Please design the hub at the foot of a folding stand's column. Three braces hinge on it, and it stays fixed to the column.

Take the column's axis and the level of the brace pivots as datum. The column is a steel tube, 16 mm outside, ending 11 mm below that level. The braces stand 120° apart, each centred on its radial plane. They are 2.5 mm thick and 15 mm wide with round ends, and turn on 5 mm rivets 28 mm from the axis. They swing from nearly upright to just past level, where the hub must stop them. The folded legs may come to rest on the hub, their inner edges about 37 mm from the axis.

Each brace pulls with up to 125 N, and together they can lift the hub along the tube with about 100 N. The stand is carried about and used outdoors. We need 10,000 a year.

Three hinges, three stops and a tube socket in one piece suit a zinc die casting at 10,000 a year, with the bore and holes drilled afterwards and chrome against the damp.

The body is 21 mm across at the bottom, with a 16.2 mm bore for the tube. A 4 mm cross hole at pivot level takes a pin through hub and tube, which carries the 100 N lift. It runs out between the lugs.

Each brace has one lug, 3.2 mm thick, standing beside it with 0.15 to 0.3 mm of clearance. At 125 N the rivet bears on it with only 125 / (5 × 3.2) = 8 MPa. The brace pulls 3 mm to one side of the lug's middle, which bends the lug across the rivet hole with 125 × 3 / (13.3 × 3² / 6) = 19 MPa. Both are little for die-cast zinc, so a second lug isn't needed. Under each brace runs a ledge whose top is 7.8 mm below the pivot. The brace's edge is at 7.5 mm, so it lands about 2° past level. The lugs and ledges reach out to 37 mm, where the ends of the lugs also meet the folded legs.

The outside has 0.5 to 1° of draft, and inner corners are rounded by 0.4 mm.

CAD program (CadQuery, mm):

```python
"""Base hub. Each lug stands beside its brace, with a ledge under it."""

import math

import cadquery as cq

DRAFT = 0.5
DIE_DRAFT = 1
CAST_R = 0.4
RIVET_HOLE = 5.2
LOWER_D = 16
LEG_DIRECTIONS = (-90, 30, 150)
BASE_PIVOT_R = 28
STRIP_GAP = 2.8
BRACE_W = 15
HUB_D, HUB_BORE, HUB_BELOW = 21, 16.2, 11
HUB_LUG_T, LEDGE_T, LEDGE_R = 3.2, 3.2, 37  # the ledge stops the brace when it is about level
HUB_PIN_D = 4
HUB_PIN_DIRECTION = -43
machined = True

bottom = (0, 0, -HUB_BELOW)
hub = (
    cq.Workplane("XY", origin=bottom)
    .circle(HUB_D / 2)
    .extrude(HUB_BELOW + BRACE_W / 2 + 1, taper=DIE_DRAFT)
)

lug = (
    cq.Workplane("XY", origin=bottom)
    .moveTo(LOWER_D / 2, STRIP_GAP / 2)
    .rect(LEDGE_R - LOWER_D / 2, HUB_LUG_T, centered=False)
    .extrude(HUB_BELOW + BRACE_W / 2, taper=DRAFT)
    .faces(">Z")
    .edges(">X")
    .fillet(BRACE_W / 2 + 1)
)
ledge = (
    cq.Workplane("XY", origin=bottom)
    .moveTo(LOWER_D / 2, -STRIP_GAP / 2)
    .rect(LEDGE_R - LOWER_D / 2, STRIP_GAP + HUB_LUG_T / 2, centered=False)
    .extrude(LEDGE_T, taper=DIE_DRAFT)
)
lug = (
    lug.union(ledge)
    .edges("|X")
    .edges(cq.selectors.NearestToPointSelector((BASE_PIVOT_R, STRIP_GAP / 2, LEDGE_T - HUB_BELOW)))
    .fillet(CAST_R)
)
if machined:
    lug = lug.cut(
        cq.Workplane("XZ", origin=(BASE_PIVOT_R, 0, 0))
        .circle(RIVET_HOLE / 2)
        .extrude(HUB_D, both=True)
    )

for a in LEG_DIRECTIONS:
    hub = hub.union(lug.rotate((0, 0, 0), (0, 0, 1), a))


def at_lug_root(edge):
    """True for the edges where a lug meets the side of the hub, above the bottom."""
    return edge.Center().z > 0.1 - HUB_BELOW and all(
        math.hypot(p.x, p.y) < HUB_D / 2 + 0.1 and p.z < BRACE_W / 2 + 0.5
        for p in (edge.startPoint(), edge.endPoint())
    )


hub = hub.edges().filter(at_lug_root).fillet(CAST_R)

if machined:
    hub = hub.cut(
        cq.Workplane("XY").circle(HUB_BORE / 2).extrude(2 * HUB_BELOW, both=True)
    )
    pin = (
        cq.Workplane("YZ")
        .circle(HUB_PIN_D / 2)
        .extrude((HUB_D + 1) / 2, both=True)
        .rotate((0, 0, 0), (0, 0, 1), HUB_PIN_DIRECTION)
    )
    hub = hub.cut(pin)

result = hub
```
